- Pressure barrel of the short ram that yaws a subsea wrist; 74 mm stroke, 207 bar, safety valve at 260.
- Datum: the anchor pin at the closed end. The pin is 25 mm, in a bush 28 mm outside and 25 mm long. Two spacers, 31.5 mm each, centre the eye between bosses 94 mm apart.
- Piston: 50 mm diameter, 17 mm long. Its back is dished 0.8 mm deep over 44 mm, so only its rim lands on the bore's floor and oilways that reach inside that rim stay open.
- The gland screws in by M54 x 1.5 over 10 mm, reaches 27 mm in and stands 8.5 mm out. From 20 mm inward it is slimmed to 41 mm to let oil pass.
- With the ram shut, the rod's eye begins 148.1 mm from the datum.
- Moving neighbours pass both flanks of the closed end. A safety valve with a 5 mm head fits there; a hose elbow does not, and must screw in parallel to the pin.
- M10 x 1 O-ring ports. Seawater. 60 a year.

Length decides the layout. The mouth can stand at most 148.1 - 8.5 = 139.6 mm from the pin. I set it at 139; less gland, stroke and piston, that puts the bore's floor at 21. Only 7 mm of metal then separates the floor from the bush's seat.

The hose port therefore moves out to an ear beside the eye and faces along the pin. A 4 mm oilway, drilled down through the open mouth, meets it. The safety valve has its own port on the opposite flank, with a leaning oilway.

The barrel is 60 mm outside: 20.7 x (60² + 50²) / (60² - 50²) = 115 MPa of hoop stress, 144 at 260 bar. Grade 5 titanium leaves a reserve for the port edges and resists seawater bare. It is turned, deep-drilled and honed from solid bar, in one piece with its 30 mm wide eye. The second hose port sits in a thicker head, level with the gland's slim nose.

The part in CadQuery (millimetres):

```python
"""Yaw barrel."""

import math
import cadquery as cq

JOINT_PIN = 25
LEAD_IN = 0.5
BUSH_WALL = 1.5
JOINT_SEAT = JOINT_PIN + 2 * BUSH_WALL
EYE_WIDTH = 30
HEAD, HEAD_PORT, BOSS = 32.5, -23.5, (17, 18)  # the head's length, its port's place from the mouth, and the flat of that port's boss
PISTON = 17
GLAND_IN = 27
GLAND_ENGAGED = 10
PORT, PORT_PITCH, PORT_DEPTH, OILWAY = 10, 1, 10, 4  # O-ring ports to ISO 6149-1, M10 x 1
PORT_MOUTH = (11.1, 2)
PORT_TAPER = (18, 1)  # the seat's lead-in to ISO 3601-2, degrees and length: its mouth is wider than the free ring

bore, barrel, head = 50, 60, 62
land = bore + 1  # seals pass the port in it untouched, and enter the bore by a cone
thread = bore + 4
boss = head / 2 + 4

CAP_END_Z, CAP_FLAT, CAP_FACE, CAP_WAY = -20, 20.5, 28, 20  # the oilway leans from the port to the floor by CAP_WAY degrees
floor, disc = 21, 16
CAP_PORT_Z = 12
EAR_PORT = (-24, 7.5)
EAR_WAY = -21.5
EAR_FACE = -32
EAR_BLANK = (71, -16)  # the collar from which the ear is cut, and where it starts

stroke = 74
mouth = floor + PISTON + stroke + GLAND_IN


def spin(profile):
    """Revolves an outline of (diameter, z) about Z."""
    return (
        cq.Workplane("XZ")
        .polyline([(d / 2, z) for d, z in profile])
        .close()
        .revolve(360, (0, 0, 0), (0, 1, 0))
    )


def port_cutter(bores):
    """O-ring ports: the seat for the ring at its mouth, then bores of (diameter, depth), from the origin along Z."""
    (d, depth), (degrees, length) = PORT_MOUTH, PORT_TAPER
    profile = [(0, 0), (d + 2 * length * math.tan(math.radians(degrees)), 0), (d, length), (d, depth)]
    for bore_d, bore_depth in bores:
        profile += [(bore_d, depth), (bore_d, bore_depth)]
        depth = bore_depth
    return spin(profile + [(0, depth)])


# A barrel's outside; it rises to its head at 45 degrees
head_z = mouth - HEAD
rise = (head - barrel) / 2
body = spin([
    (0, CAP_END_Z), (barrel, CAP_END_Z), (barrel, head_z - rise), (head, head_z),
    (head, mouth - LEAD_IN), (head - 2 * LEAD_IN, mouth), (0, mouth),
])
body = body.union(
    cq.Workplane("XY", origin=(0, 0, EAR_BLANK[1])).circle(EAR_BLANK[0] / 2).extrude(disc - EAR_BLANK[1])
)

# The eye: its flats, its outline and the seat for its bush
body = body.cut(
    cq.Workplane("XY", origin=(0, 0, disc))
    .pushPoints([(0, -EYE_WIDTH / 2 - 15), (0, EYE_WIDTH / 2 + 15)])
    .rect(90, 30)
    .extrude(-61)
)
eye = (
    cq.Workplane("XZ")
    .polyline([
        (EAR_FACE, CAP_FLAT), (EAR_FACE, -2), (-23, CAP_END_Z),
        (23, CAP_END_Z), (CAP_FACE, 3), (CAP_FACE, CAP_FLAT),
    ])
    .close()
    .extrude(45, both=True)
    .edges("|Y").edges("<Z").fillet(16)
    .edges(cq.selectors.NearestToPointSelector((EAR_FACE, 0, -2))).fillet(8)
    .edges(cq.selectors.NearestToPointSelector((CAP_FACE, 0, 3))).fillet(6)
)
body = body.cut(
    cq.Workplane("XY", origin=(0, 0, CAP_FLAT)).rect(100, 90).extrude(-CAP_FLAT - 45).cut(eye)
)
seat, half = JOINT_SEAT / 2, EYE_WIDTH / 2
body = body.cut(
    cq.Workplane("XY")
    .polyline([
        (0, -half), (seat + LEAD_IN, -half), (seat, -half + LEAD_IN),
        (seat, half - LEAD_IN), (seat + LEAD_IN, half), (0, half),
    ])
    .close()
    .revolve(360, (0, 0, 0), (0, 1, 0))
)

# The boss of the head's port, its sides tangent to the head
port = mouth + HEAD_PORT
flat = BOSS[0] / 2
touch = math.atan2(flat, boss) + math.acos(head / 2 / math.hypot(boss, flat))
tx, ty = head / 2 * math.cos(touch), head / 2 * math.sin(touch)
body = body.union(
    cq.Workplane("XY", origin=(0, 0, port - BOSS[1] / 2))
    .moveTo(tx, -ty)
    .lineTo(boss, -flat)
    .lineTo(boss, flat)
    .lineTo(tx, ty)
    .threePointArc((-head / 2, 0), (tx, -ty))
    .close()
    .extrude(BOSS[1])
)

# The bore with the gland's seat, and the port whose oil passes round the gland's nose
relief = mouth - GLAND_ENGAGED
body = body.cut(spin([
    (0, floor), (bore, floor), (bore, mouth - GLAND_IN - 2), (land, mouth - GLAND_IN),
    (land, relief - 4.4), (thread - 1.6, relief - 2.7), (thread + 0.2, relief - 1.8),
    (thread + 0.2, relief), (thread, relief), (thread, mouth), (0, mouth),
]))
body = body.cut(
    port_cutter([(PORT, boss - bore / 2 + 1)])
    .rotate((0, 0, 0), (0, 1, 0), -90)
    .translate((boss, 0, port))
)

# For the safety valve; its oilway is drilled through it
drill = PORT - PORT_PITCH
body = body.cut(
    port_cutter([(PORT, PORT_DEPTH), (drill, PORT_DEPTH + 2 * PORT_PITCH)])
    .rotate((0, 0, 0), (0, 1, 0), -90)
    .translate((CAP_FACE, 0, CAP_PORT_Z))
)
across, up = math.cos(math.radians(CAP_WAY)), math.sin(math.radians(CAP_WAY))
body = body.cut(
    cq.Workplane(cq.Plane(origin=(CAP_FACE, 0, CAP_PORT_Z - 1.3), xDir=(0, 1, 0), normal=(-across, 0, up)))
    .circle(OILWAY / 2)
    .extrude(38)
)

# The ear's port and its oilway
x, z = EAR_PORT
body = body.cut(
    port_cutter([(PORT, PORT_DEPTH), (drill, EYE_WIDTH / 2 + 3)])
    .rotate((0, 0, 0), (1, 0, 0), -90)
    .translate((x, -EYE_WIDTH / 2, z))
)
body = body.cut(
    cq.Workplane("XY", origin=(EAR_WAY, 0, floor)).circle(OILWAY / 2).extrude(z - floor)
)  # drilled through the barrel's mouth

result = body
```
